To raise and lower a microscope's condenser by 10 mm, this gear drives a brass rack fixed to the condenser's carrier. It turns with a 4 mm steel cross shaft that is pushed in from the side, through 4.1 mm holes in two cheeks, while the gear is already between them; the shaft has a flat 1.7 mm from its centre, from 2.6 to 7 mm right of the rack's middle plane. The rack is 2.5 mm thick, with module 0.5, 20 degree teeth and its pitch line 4.5 mm from the shaft's centre, and the carrier leaves 10 mm free to the right of that plane. A student forcing the knob puts 120 N mm on the shaft. Access for a key is from below, the teeth are greased, and production is 4,000 a year.

The gear can't be pressed on beforehand, because its 10 mm teeth wouldn't pass the 4.1 mm holes in the cheeks. It therefore has a 4.03 mm sliding bore and a hub with an M3 set screw that bears on the shaft's flat.

The hub extends 7.6 mm to the right of the rack's middle, inside the 10 mm available. Its 7.6 mm diameter is just under the teeth's 7.75 mm root circle, so the hob can run out over it. The wall gives the screw 1.8 mm of thread, about three and a half turns; the hole is tapped right across.

A pitch radius of 4.5 mm at module 0.5 gives 18 teeth. They are 3.8 mm wide and overlap the rack by 0.65 mm each side, so small errors in position along the shaft don't matter. Forced, they carry 120/4.5 = 27 N, or 27/(2.5 x 0.5 x 0.309) = 70 MPa. Free-cutting steel, turned, hobbed and blackened, takes this easily.

The model, in CadQuery:

```python
"""Lift pinion. The shaft's axis is z, with z = 0 in the rack's middle plane; -z points to the right."""

from math import acos, cos, degrees, pi, radians, sin, tan
import cadquery as cq

MODULE = 0.5
X_TEETH = 18
BACKLASH = 0.05


def polar(r, angle):
    return (r * cos(radians(angle)), r * sin(radians(angle)))


def teeth(module, count, z0, z1):
    """Involute teeth of 20 degrees, the first on +x."""
    pitch = module * count / 2
    base, tip, root = pitch * cos(radians(20)), pitch + module, pitch - module * 1.25
    middle = (root + tip) / 2

    def involute(r):
        return tan(acos(min(1, base / r))) - acos(min(1, base / r))

    def half(r):
        return degrees((module * pi / 2 - BACKLASH) / (2 * pitch) + involute(pitch) - involute(r))

    outline = cq.Workplane("XY", origin=(0, 0, z0)).moveTo(*polar(root, -half(root)))
    for k in range(count):
        turned = 360 * k / count
        if k:
            outline = outline.lineTo(*polar(root, turned - half(root)))
        outline = (
            outline
            .threePointArc(polar(middle, turned - half(middle)), polar(tip, turned - half(tip)))
            .lineTo(*polar(tip, turned + half(tip)))
            .threePointArc(polar(middle, turned + half(middle)), polar(root, turned + half(root)))
        )
    return outline.close().extrude(z1 - z0)


hub = cq.Workplane("XY", origin=(0, 0, -7.6)).circle(7.6 / 2).extrude(7.6 - 1.9)
bore = cq.Workplane("XY", origin=(0, 0, -8)).circle(4.03 / 2).extrude(10)

# M3 tapped hole across the hub
tapped = cq.Workplane("XZ", origin=(0, 0, -4.8)).circle(3 / 2).extrude(5, both=True)

result = teeth(MODULE, X_TEETH, -1.9, 1.9).union(hub).cut(bore).cut(tapped)
```
